- A cross frame in a drone's fuselage, between battery bay and power board. 150 a year.
- Datum: fuselage axis; Y right, Z up.
- Shells: inside half width about 94, top at Z 56, bottom at Z -123. A wing fillet begins near Y ±93.
- Board behind it: 100 wide, Z -79 to -9; it must be reached and removed from the front.
- Battery tray: 3 thick, top at Z -88. Its stop pushes aft with 144 N (two packs at 3 g).
- Two 6 mm cheeks butt on its back at Y ±78, Z -13 to 22, with tenons centred on Z 0. Each presses up or down with up to 510 N from the wing's twist.
- Side stringers: 3 thick, at Z 0, 9 wide along the shell.
- Hatch sill: 3 thick, top at Z 20.
- Two battery sockets, 26 x 13, at Y ±30, Z 24, with screws 36 apart.
- Two hatch bolts of 3 mm at about Y ±56.5, Z 41.
- The airspeed unit's lead, 2.5 mm thick, passes at Y 80, Z -22.

Many flat parts meet here, so I make it a flat part too: 3 mm birch plywood, laser-cut, with a slot for each neighbour. The slots then set the whole frame's positions without a jig, and adhesive only has to lock it.

The board decides the middle. A window of 128 x 86 mm with 10 mm corners lets the 100 x 70 board out forward. Its lower edge lies at Z -82, so the battery stop still bears on 6 mm of wood above the tray.

That leaves a leg 28 mm wide on each side. The cheek's tenon goes through it, 6 x 18 mm. About 8 mm of wood remains between this slot and the stringer's notch, which takes half of the stringer's 9 mm width.

The sides are cut flat at Y ±92.4 to stay clear of the wing fillet. The bolts get 3.8 mm holes, and two 10 mm holes let small leads past.

CAD program (FreeCAD, mm):

```python
"""Front former. The power board and its plugs are reached, and come out, through its window.

It is drawn flat: x is the fuselage's Y, y is its Z, and z points aft from the middle of the thickness.
"""

import math
import FreeCAD as App
import Part
from FreeCAD import Vector

HULL_WALL = 1
DRAFT = math.tan(math.radians(1.5))
SEAM = 0.075  # half the bond line between two skins
BOND = 0.16  # epoxy between a skin and what is bonded to it
PLY = 3
ROOT_PLY = 6
HULL = [(0, 0, 0, 0, 2.2), (29, 46, 24, 52, 2.3), (67, 69, 38, 83, 2.5), (105, 83, 47, 104, 2.7), (143, 92, 53, 118, 2.9), (190, 95, 57, 124, 3),
        (280, 95, 58, 124, 3), (430, 95, 56, 124, 3), (490, 95, 56, 124, 3), (590, 93, 53, 121, 3), (696, 84, 48, 103, 2.8), (790, 65, 42, 75, 2.6),
        (865, 46, 37, 52, 2.4), (940, 34, 34, 37, 2.2), (990, 31.5, 33, 33, 2.2), (1090, 31.5, 33, 33, 2.2), (1270, 31, 32, 32, 2.2),
        (1400, 27, 27, 27, 2), (1500, 27, 27, 27, 2)]
TOP_FULLNESS = 2.2
LATCHES = [(341, 59), (341, -59), (671, 0)]
BOLT_DEPTH = 4.5
LATCH_BODY, BOLT_HOLE = (28, 17, 8), 3.8
FRONT_FORMER = 367.5
FORMER_FLAT = 92.4  # at the wing, formers stay clear of the crease of its fillet
SILL_Z = 20
TENON = 40
LAP = 4.5
SILL_TENONS = dict(front=(77, 10))  # from the centre line, width
CHEEK_Y = 78
CHEEK_TENON = (-9, 9)
TRAY_Z = -88
PACK_PLUG = (30, 24)
PACK_PLUG_SIZE = (26, 13, 20)
PACK_SCREWS = 36
SIDE_HOLE = (80, -24, 10)


def faired(table, at):
    """The table's values at a place, on curves that never overshoot and that leave the first row as a round end does."""
    run = [math.sqrt(abs(row[0] - table[0][0])) for row in table]
    s = math.sqrt(max((at - table[0][0]) * math.copysign(1, table[1][0] - table[0][0]), 0))
    k = min(sum(r <= s for r in run), len(run) - 1) - 1
    step, values = run[k + 1] - run[k], []
    t = (s - run[k]) / step
    for col in range(1, len(table[0])):
        rate = lambda i: (table[i + 1][col] - table[i][col]) / (run[i + 1] - run[i])
        rates = [(rate(max(i - 1, 0)), rate(min(i, len(run) - 2))) for i in (k, k + 1)]
        p, q = (2 * a * b / (a + b) if a * b > 0 else 0 for a, b in rates)
        values.append((1 - t) ** 2 * ((1 + 2 * t) * table[k][col] + t * step * p) + t * t * ((3 - 2 * t) * table[k + 1][col] + (t - 1) * step * q))
    return values


def spread(a, b, count):
    return [a + (b - a) * k / (count - 1) for k in range(count)]


def polar(r, degrees):
    return r * math.cos(math.radians(degrees)), r * math.sin(math.radians(degrees))


ROLL = [polar(1, a)[::-1] for a in range(-24, 91, 6)]  # a ball that rolls along the inside of a skin


def hull(x, inset=0):
    """Half width, height, depth and lower fullness of the fuselage, so far inside its face."""
    rolled = [[size - inset * c for size in faired(HULL, x - inset * s)[:3]] for s, c in ROLL]
    return (*(min(sizes) for sizes in zip(*rolled)), faired(HULL, x)[3])


def hull_half(x, side, inset=0):
    width, height, depth, full = hull(x, inset)
    return (width, height, min(TOP_FULLNESS, full)) if side > 0 else (width, depth, full)


def oval(width, high, n, count=21):
    """Half a superellipse from one end of its width to the other; its sides lean in by the draft."""
    rays = [(math.cos(a), abs(math.sin(a))) for a in spread(0, math.pi, count)]
    return [((width - DRAFT * high * s * r) * c * r, high * s * r) for c, s in rays for r in [(abs(c) ** n + s ** n) ** (-1 / n)]]


def hull_y(x, z, inset=0):
    width, high, n = hull_half(x, 1 if z > 0 else -1, inset)
    return (width - DRAFT * abs(z)) * (1 - abs(z / high) ** n) ** (1 / n)


def hull_z(x, y):
    width, high, n = hull_half(x, 1)
    z = high
    for _ in range(4):
        z = high * (1 - abs(y / (width - DRAFT * z)) ** n) ** (1 / n)
    return z


def on_hull(x, y):
    """A place on the fuselage's back: z out of it, x aft."""
    z = lambda dx, dy: hull_z(x + dx, y + dy)
    aft = Vector(2, 0, z(1, 0) - z(-1, 0)).normalize()
    out = Vector(z(-1, 0) - z(1, 0), z(0, -1) - z(0, 1), 2).normalize()
    return App.Placement(Vector(x, y, z(0, 0)), App.Rotation(aft, out.cross(aft), out, "ZXY"))


def mid(thickness):
    """Flat pieces lie evenly about z = 0, so that one serves left and right."""
    return Vector(0, 0, -thickness / 2)


def circles(centres, d):
    return [Part.makeCylinder(d / 2, 2 * PLY, Vector(y, z, 0) + mid(2 * PLY)) for y, z in centres]


def panel(xs, ys, radius=0):
    """A rectangle between limits."""
    corner = Vector(min(xs), min(ys), 0) + mid(2 * PLY)
    box = Part.makeBox(abs(xs[1] - xs[0]), abs(ys[1] - ys[0]), 2 * PLY, corner)
    if radius:
        box = box.makeFillet(radius, [e for e in box.Edges if e.BoundBox.ZLength > PLY])
    return box


def about(middle, size):
    return middle - size / 2, middle + size / 2


def mortise(ys, zs):
    """For a tenon between these limits."""
    return panel((min(ys) - 0.1, max(ys) + 0.1), (min(zs) - 0.1, max(zs) + 0.1))


def outline_of(*runs):
    """A face inside runs of points; each run is a fair curve that starts where the last one ends."""
    edges = []
    for run in runs:
        curve = Part.BSplineCurve()
        curve.interpolate(Points=[Vector(y, z, 0) for y, z in run], Parameters=[float(k) for k in range(len(run))])
        edges.append(curve.toShape())
    return Part.Face(Part.Wire(edges))


def hull_outline(x, inset):
    """The fuselage's section as (Y, Z)."""
    return outline_of(oval(*hull_half(x, 1, inset)), [(-y, -z) for y, z in oval(*hull_half(x, -1, inset))])


def former_outline(x):
    return hull_outline(min(about(x, PLY), key=lambda face: sum(hull(face)[:3])), HULL_WALL + BOND)


def latch_axes(latch):
    """The top of a latch's housing, whose edges bear on the inside of the curved hatch."""
    place = on_hull(*latch)
    corners = [place.multVec(Vector(x, y, 0)) for x in about(0, LATCH_BODY[0]) for y in about(0, LATCH_BODY[1])]
    sag = max(corner.z - hull_z(corner.x, corner.y) for corner in corners) * place.Rotation.multVec(Vector(0, 0, 1)).z
    return place * App.Placement(Vector(0, 0, -HULL_WALL - sag - SEAM), App.Rotation())


def bolt_at(latch, x):
    """Where a latch's bolt passes a station, as (Y, Z)."""
    point = latch_axes(latch).multVec(Vector(x - latch[0], 0, -BOLT_DEPTH))
    return point.y, point.z


def deck_mortise(z, y=0, wide=TENON):
    """For the tenon of a deck whose upper face is at z."""
    return mortise(about(y, wide), (z - PLY, z))


def sill_mortises(end):
    y, wide = SILL_TENONS[end]
    return [deck_mortise(SILL_Z, hand * y, wide) for hand in (1, -1)]


def lap_y(x):
    return min(hull_y(face, PLY / 2, HULL_WALL + BOND) for face in about(x, PLY)) - LAP


def laps(x):
    """The notches in a former's edge in which the longerons are halved."""
    return [mortise((hand * lap_y(x), hand * 100), about(0, PLY)) for hand in (1, -1)]


def side_holes():
    return circles([(hand * SIDE_HOLE[0], SIDE_HOLE[1]) for hand in (1, -1)], SIDE_HOLE[2])


part = former_outline(FRONT_FORMER).translated(mid(PLY)).extrude(Vector(0, 0, PLY))
part = part.common(panel((-FORMER_FLAT, FORMER_FLAT), (-130, 70)))

cuts = [deck_mortise(TRAY_Z), panel((-64, 64), (TRAY_Z + 6, 4), 10), panel((-32, 32), (-114, -98), 7)]
cuts += laps(FRONT_FORMER) + sill_mortises("front") + [mortise(about(hand * CHEEK_Y, ROOT_PLY), CHEEK_TENON) for hand in (1, -1)]
cuts += [mortise(about(hand * PACK_PLUG[0], PACK_PLUG_SIZE[0]), about(PACK_PLUG[1], PACK_PLUG_SIZE[1])) for hand in (1, -1)]
cuts += circles([(y, PACK_PLUG[1]) for hand in (1, -1) for y in about(hand * PACK_PLUG[0], PACK_SCREWS)], 3.2)
cuts += circles([bolt_at(latch, FRONT_FORMER) for latch in LATCHES[:2]], BOLT_HOLE)
cuts += side_holes()

result = part.cut(cuts)
Part.show(result)
```
